This part closes a small folding quadcopter from above and holds the upper ends of its arm hinges; 60,000 are needed a year. Measured from the floor under the rotors' middle (x across, y rearward, z up), it meets the lower body on a seam at z = 47 ahead of y = -72, 43.5 from y = -49 to -21.5, and 18.5 behind y = 14.5, with straight slopes between. Ten 1.7 mm thread-forming screws come up at (±5, -80), (±23.8, -44.3), (±22.6, -27.9), (±22.3, 21.2) and (±22.2, 39). Hinge pins of 2.5 mm end at (±28, -35.5, 46.4) and (±26.5, 30.2, 21.4); each hinge pushes up with 30 N, through a 12 mm shim on the arm's eye that ends level with the seam, and sideways with 11 N. The open arms point outward, the front ones 27.7 degrees forward of x and the rear ones 31.5 degrees rearward. A battery 34 wide and 24 high, tapering 0.55 degrees a side, slides in from the tail on the axis z = 36.5 to a plug at y = -23. Two 5 mm lamps lie fore and aft at x = ±17.5, z = 47, with the backs of their flanges, 5.8 across and 1 thick, at y = -80.7. A satellite receiver stands under the roof: its patch, 18 mm square about (0, -53), ends at z = 54.3, and the pin near the patch's middle at 54.9. Nothing may stand above z = 65.

The shell is a cover that also works as half of four hinges. ABS moulds well in a 1.2 mm wall and is light. The mould parts along the stepped seam, so one core forms everything underneath without slides, and the outer walls have 1.5 degrees of draft.

Each pin turns in a 5 mm boss. Ribs 1.2 mm thick tie that boss to the shoulder's walls and bear the hinge's upward push. One rib lies along the open arm, where thrust tips the hinge. Screw bosses stand on both sides of every hinge, so the 30 N has a short way to the lower body.

Two 1 mm ribs under the roof at x = ±12.5 follow the battery's taper and lead its socket on to the plug. The tail is notched 34.6 mm wide for the battery. Half rings in the nose clasp the lamps' flanges. The crowned roof peaks at 57.8 mm.

CAD program (CadQuery, mm):

```python
"""Top shell."""

import math
import cadquery as cq

WALL = 1.2
THIN = 1.0
DRAFT, CORE_DRAFT = 1.5, 0.6
SLEEVE_DRAFT = 0.55
BIG_PILOT = 1.35
BIG_BOSS = 3.8
FRONT_HINGE, FRONT_ANGLE = (28, -35.5, 34), 27.7
REAR_HINGE, REAR_ANGLE = (26.5, 30.2, 9), 31.5
SLOT_TOP = 9.5
PIN_D = 2.5
PIN_PLAY = 0.1
PIN_TOP = 12.4
NOSE_SEAM = 47
FRONT_SEAM, REAR_SEAM = FRONT_HINGE[2] + SLOT_TOP, REAR_HINGE[2] + SLOT_TOP
SEAM = [(-72, NOSE_SEAM), (-49, FRONT_SEAM), (-21.5, FRONT_SEAM), (14.5, REAR_SEAM)]
SPINE_PLAN = [(0, -88.4, 55), (18.9, -83.5, 4), (21, -48, 500), (20.3, 46, 5.5), (0, 52.6, 45)]
CHEEK_PLAN = [(0, -90, 65), (22.2, -84.2, 2.6), (26.4, -55, 220), (26, -26.4, 3), (17, -21.8, 0)]
FRONT_SHOULDER_PLAN = [(20, -48.6, 0), (34.5, -45.3, 3.5), (34.5, -29.4, 4), (17, -20.5, 0)]
REAR_SHOULDER_PLAN = [(19, 14.2, 0), (33.7, 24.5, 3.5), (32.5, 34, 14), (26.2, 42.2, 14), (15.5, 49.7, 10), (0, 52.6, 45)]
SPINE_ROOF, CHEEK_ROOF = (57.8, -24, 455, 90, 2.8), (54.2, -25, 480, 130, 2)
FRONT_SHOULDER_ROOF, REAR_SHOULDER_ROOF = (49.6, -36, 600, 290, 1.8), (28.4, 30, 600, 120, 2)
BLENDS = [(-79, -27, 1.2), (-45.2, -28.4, 2), (18, 41.5, 2)]
LAMP_X, LAMP_FRONT, LAMP_RING, LAMP_FLARE = 17.5, -87.6, 6.9, 0.5
LAMP_BASE = -80.7
LAMP_D = 5
LAMP_FLANGE = (5.8, 1)
SHELL_SCREWS = [(5, -80, NOSE_SEAM), (23.8, -44.3, FRONT_SEAM), (22.6, -27.9, FRONT_SEAM),
                (22.3, 21.2, REAR_SEAM), (22.2, 39, REAR_SEAM)]
SPINE_RIB_X, GUIDE_X = 19.4, 12.5
PACK_WIDE, PACK_HIGH, PACK_R, PACK_LONG = 34, 24, 2.5, 69
PACK_REAR, PACK_Z, BAY_PLAY = 46, 36.5, 0.3


def slope(degrees):
    return math.tan(math.radians(degrees))


def whole(half):
    """A plan from its left half."""
    return half + [(-x, y, r) for x, y, r in reversed(half) if x]


def pairs(places):
    """Each place on the left, and its twin on the right."""
    return [(side * x, *rest) for x, *rest in places for side in (1, -1)]


def both(shapes):
    """Each shape on the left, and its twin on the right."""
    return [twin for left in shapes for twin in (left, left.mirror("YZ"))]


def oblong(wide, long, r, x=0, y=0):
    return [(x + i * wide / 2, y + j * long / 2, r) for i, j in ((1, -1), (1, 1), (-1, 1), (-1, -1))]


def outline(corners, z=0, inset=0):
    """The closed line through corners (x, y, radius) at height z, moved inward by inset."""
    points = [cq.Vector(x, y, z) for x, y, _ in corners]
    way = math.copysign(1, sum(a.cross(b).z for a, b in zip(points, points[1:] + points[:1])))
    edges, ends = [], []
    for k, (point, corner) in enumerate(zip(points, corners)):
        come, go = (point - points[k - 1]).normalized(), (points[(k + 1) % len(points)] - point).normalized()
        turn = math.atan2(come.cross(go).z, come.dot(go)) * way
        inward = cq.Vector(0, 0, way).cross(come + go).normalized()
        point = point + inward * (inset / math.cos(turn / 2))
        r = math.copysign(max(corner[2] - math.copysign(1, turn) * inset, 0.1), turn) if corner[2] else 0
        reach = r * math.tan(turn / 2)
        ends.append((point - come * reach, point + inward * (r / math.cos(turn / 2) - r), point + go * reach, r))
    for (start, middle, end, r), after in zip(ends, ends[1:] + ends[:1]):
        edges += [cq.Edge.makeThreePointArc(start, middle, end)] if r else []
        edges.append(cq.Edge.makeLine(end, after[0]))
    return cq.Wire.assembleEdges(edges)


def taper(corners, z0, z1, angle=CORE_DRAFT, inset=0, true_at=None):
    """A drafted prism that narrows from z0 up to z1; the plan holds at z0, or at true_at."""
    at = z0 if true_at is None else true_at
    return cq.Solid.makeLoft([outline(corners, z, inset + (z - at) * slope(angle)) for z in (z0, z1)], True)


def post(x, y, z0, z1, d, angle=CORE_DRAFT):
    """A round boss or core pin, d across at z0, that narrows toward z1."""
    return cq.Solid.makeCone(d / 2, d / 2 - (z1 - z0) * slope(angle), z1 - z0, cq.Vector(x, y, z0))


def boss(x, y, tip, root, d):
    """A boss that is d across at its tip, and grows toward its root."""
    return post(x, y, tip, root, d, -CORE_DRAFT)


def turned(plane, points):
    """A half section, turned about the plane's y."""
    return cq.Workplane(plane).polyline(points).close().revolve(360, (0, 0, 0), (0, 1, 0)).val()


def pilot(x, y, mouth, floor, d):
    """The cored hole of a thread-forming screw or pin, with its lead-in."""
    r, lead = d / 2, 0.3
    return turned(cq.Plane.named("XZ", (x, y, 0)),
                  [(0, mouth - 0.1), (r + lead + 0.1, mouth - 0.1), (r, mouth + lead),
                   (r - (floor - mouth) * slope(0.55), floor), (0, floor)])


def across(points, half=60):
    """A side view (y, z), drawn out along x."""
    return cq.Workplane("YZ", origin=(-half, 0, 0)).polyline(points).close().extrude(2 * half).val()


def crowned(plan, z0, true_at, roof, inset):
    """A drafted plan under a roof that is crowned along and across, with a rounded edge."""
    top, y, along, over, edge = roof
    r, half = over - inset, 45
    rise = math.sqrt(r * r - half * half)
    under = (
        cq.Workplane("XZ", origin=(0, y, top - along))
        .moveTo(-half, along - over + rise)
        .threePointArc((0, along - over + r), (half, along - over + rise))
        .lineTo(half, along - top - 20)
        .lineTo(-half, along - top - 20)
        .close()
        .revolve(30, (0, 0, 0), (1, 0, 0))
        .rotate((0, y, top - along), (1, y, top - along), -15)
    )
    body = cq.Workplane(obj=taper(whole(plan), z0, top + 1, DRAFT, inset, true_at)).intersect(under).solids()
    return body.val().fillet(edge - inset, body.faces(">Z").edges().vals())


class Corner:
    """The hinge of one arm."""

    def __init__(self, side, front):
        x, y, self.z = FRONT_HINGE if front else REAR_HINGE
        angle = -FRONT_ANGLE if front else REAR_ANGLE
        self.side, self.front, self.x, self.y = side, front, side * x, y
        heading = angle if side > 0 else 180 - angle
        self.arm = cq.Location((self.x, y, self.z), (0, 0, heading))

    def spot(self, x, y, z=0):
        """Where a point of the arm lies in the product."""
        return (self.arm * cq.Location((x, y, z))).toTuple()[0]


CORNERS = [Corner(1, True), Corner(-1, True), Corner(1, False), Corner(-1, False)]


def below_seam():
    """All that lies under the stepped seam between top shell and lower body."""
    return across([(-120, NOSE_SEAM), *SEAM, (80, REAR_SEAM), (80, -20), (-120, -20)])


def lamp_planes():
    """Their x points up, and their y runs forward from the lamp's base."""
    return [cq.Plane((x, LAMP_BASE, NOSE_SEAM), (0, 0, 1), (1, 0, 0)) for x in (LAMP_X, -LAMP_X)]


def lamp_rings():
    """Each flares into the nose."""
    r, front = LAMP_RING / 2, LAMP_BASE - LAMP_FRONT
    flare = [(r + LAMP_FLARE * share ** 2, front - 0.3 - share * 4) for share in (0, 0.5, 1)]
    return [
        cq.Workplane(plane)
        .moveTo(*flare[0])
        .threePointArc(flare[1], flare[2])
        .lineTo(r + LAMP_FLARE, -THIN)
        .lineTo(0, -THIN)
        .lineTo(0, front)
        .lineTo(r - 0.3, front)
        .close()
        .revolve(360, (0, 0, 0), (0, 1, 0))
        .val()
        for plane in lamp_planes()
    ]


def lamp_beds(skin):
    """They fill the corner behind each ring, up to the shell."""
    long = LAMP_BASE + THIN - LAMP_FRONT
    plans = [oblong(LAMP_RING + 2 * LAMP_FLARE + 0.3, long, 0, x, LAMP_FRONT + long / 2 + 0.2) for x in (LAMP_X, -LAMP_X)]
    return [taper(plan, NOSE_SEAM - 1, NOSE_SEAM + 8, -CORE_DRAFT).intersect(skin) for plan in plans]


def lamp_seats():
    """The lamp's flange lies in a groove, and the wall behind it passes its leads."""
    r, flange, front = LAMP_D / 2 + 0.05, LAMP_FLANGE[0] / 2 + 0.1, LAMP_BASE - LAMP_FRONT + 0.5
    seat = [(0, -2), (2, -2), (2, 0), (flange, 0), (flange, LAMP_FLANGE[1] + 0.15), (r, LAMP_FLANGE[1] + 0.15), (r, front), (0, front)]
    return [turned(plane, seat) for plane in lamp_planes()]


def blend(wall, roof, start, end, radius):
    """It fills the crease on the left where a roof meets a wall, and fades out at both ends."""
    def hit(body, at, way):
        at, way = cq.Vector(*at), cq.Vector(*way)
        inside = cq.Edge.makeLine(at, at + way * 120).intersect(body)
        return min((vertex.Center() for vertex in inside.Vertices()), key=lambda point: point.dot(way))

    def section(y, r):
        z = hit(roof, (SPINE_PLAN[2][0], y, 80), (0, 0, -1)).z
        corner = hit(roof, (hit(wall, (60, y, z), (-1, 0, 0)).x, y, 80), (0, 0, -1))
        sunk = cq.Vector(-0.05, 0, -0.05)
        upper = hit(wall, (60, y, corner.z + r), (-1, 0, 0))
        lower = hit(roof, (corner.x + r, y, 80), (0, 0, -1))
        return cq.Wire.assembleEdges([
            cq.Edge.makeThreePointArc(upper + sunk, corner + (upper + lower - corner * 2) * 0.31 + sunk, lower + sunk),
            cq.Edge.makeLine(lower + sunk, corner + sunk * 10),
            cq.Edge.makeLine(corner + sunk * 10, upper + sunk),
        ])
    return cq.Solid.makeLoft([section(start + (end - start) * k / 6, radius * share) for k, share in enumerate((0.25, 0.85, 1, 1, 1, 0.85, 0.25))])


def top_skin(inset):
    """Spine, cheeks and the four shoulders, or the room that lies inset within them."""
    low = REAR_SEAM - 1 - inset
    spine = crowned(SPINE_PLAN, low, REAR_SEAM, SPINE_ROOF, inset)
    cheeks = crowned(CHEEK_PLAN, low + 22, NOSE_SEAM - 2, CHEEK_ROOF, inset)
    front = crowned(FRONT_SHOULDER_PLAN, low + 23, FRONT_SEAM, FRONT_SHOULDER_ROOF, inset)
    rear = crowned(REAR_SHOULDER_PLAN, low, REAR_SEAM, REAR_SHOULDER_ROOF, inset)
    blends = [] if inset else [blend(*bodies, *sizes) for bodies, sizes in zip(((spine, cheeks), (cheeks, front), (spine, rear)), BLENDS)]
    return spine.fuse(cheeks, front, rear, *blends, *(left.mirror("YZ") for left in blends)).clean()


def battery_door():
    """The notch in the tail that the battery slides through."""
    half, top = PACK_WIDE / 2 + BAY_PLAY, PACK_Z + PACK_HIGH / 2 + BAY_PLAY
    foot = half + (top - REAR_SEAM + 1) * slope(CORE_DRAFT)
    return (
        cq.Workplane("XZ", origin=(0, PACK_REAR - 4, 0))
        .polyline([(foot, REAR_SEAM - 1), (half, top), (-half, top), (-foot, REAR_SEAM - 1)])
        .close()
        .extrude(-13)
        .edges("|Y and >Z")
        .fillet(PACK_R)
        .val()
    )


def in_roof(roof, x, y):
    """The height of the middle of a roof's wall."""
    top, summit, along, over, _ = roof
    return top - (y - summit) ** 2 / (2 * along) - x * x / (2 * over) - WALL / 2


def roof_over(x, y):
    return REAR_SHOULDER_ROOF if y > 0 else SPINE_ROOF if abs(x) < SPINE_PLAN[2][0] else CHEEK_ROOF


def pin_ribs(c, skin):
    """Ribs tie the pin's upper seat to the shoulder's walls, and bear the shim: one lies along the open arm, where thrust tips the eye."""
    inner = c.side * SPINE_RIB_X
    plans = [oblong(WALL, 30, 0, c.x, c.y), oblong(abs(c.x - inner), WALL, 0, (c.x + inner) / 2, c.y),
             [(*c.spot(x, y)[:2], 0) for x, y, _ in oblong(12, WALL, 0, 6)]]
    if c.front:  # these carry the spine's wall on
        plans += [oblong(WALL, 26, 0, inner, c.y + 2), oblong(2, 2 * THIN, 0, inner + c.side, SHELL_SCREWS[2][1])]
    return [taper(plan, c.z + SLOT_TOP - 0.5, c.z + SLOT_TOP + 14, -CORE_DRAFT).intersect(skin) for plan in plans]


def battery_guides(skin):
    """Two ribs under the roof follow the sleeve's taper, and press its nose down on to the plug."""
    top, front = PACK_Z + PACK_HIGH / 2 + BAY_PLAY, PACK_REAR - PACK_LONG
    over = across([(front, top - PACK_LONG * slope(SLEEVE_DRAFT)), (PACK_REAR, top), (PACK_REAR + 9, top), (PACK_REAR + 9, 70), (front - 9, 70)])
    return [taper(oblong(THIN, 120, 0, x), top - 1, SPINE_ROOF[0], -CORE_DRAFT).intersect(over).intersect(skin) for x in (GUIDE_X, -GUIDE_X)]


screws = pairs(SHELL_SCREWS)
mid_skin = top_skin(WALL / 2)

# Screw bosses, and the upper seats of the hinge pins
columns = both(boss(x, y, seam - 0.5, in_roof(roof_over(x, y), x, y) + WALL, BIG_BOSS).intersect(mid_skin) for x, y, seam in SHELL_SCREWS)
columns += [boss(c.x, c.y, c.z + SLOT_TOP - 0.5, in_roof(FRONT_SHOULDER_ROOF if c.front else REAR_SHOULDER_ROOF, c.x, c.y), PIN_D + 2.5) for c in CORNERS]
ribs = battery_guides(mid_skin) + both(rib for c in CORNERS if c.side > 0 for rib in pin_ribs(c, mid_skin))

holes = [pilot(x, y, seam, in_roof(roof_over(x, y), x, y) - WALL / 2, BIG_PILOT) for x, y, seam in screws]
holes += [pilot(c.x, c.y, c.z + SLOT_TOP, c.z + PIN_TOP + 0.3, PIN_D + PIN_PLAY + 0.04) for c in CORNERS]
holes += [post(c.x, c.y, c.z + SLOT_TOP + 1, in_roof(REAR_SHOULDER_ROOF, c.x, c.y) - WALL / 2, PIN_D - 0.6) for c in CORNERS if not c.front]

result = (
    cq.Workplane(obj=top_skin(0))
    .cut(top_skin(WALL))
    .union(cq.Workplane().newObject(columns + lamp_rings() + lamp_beds(mid_skin)))
    .union(cq.Workplane().newObject(ribs))
    .cut(cq.Workplane().newObject([below_seam(), battery_door(), *lamp_seats(), *holes]))
)
```
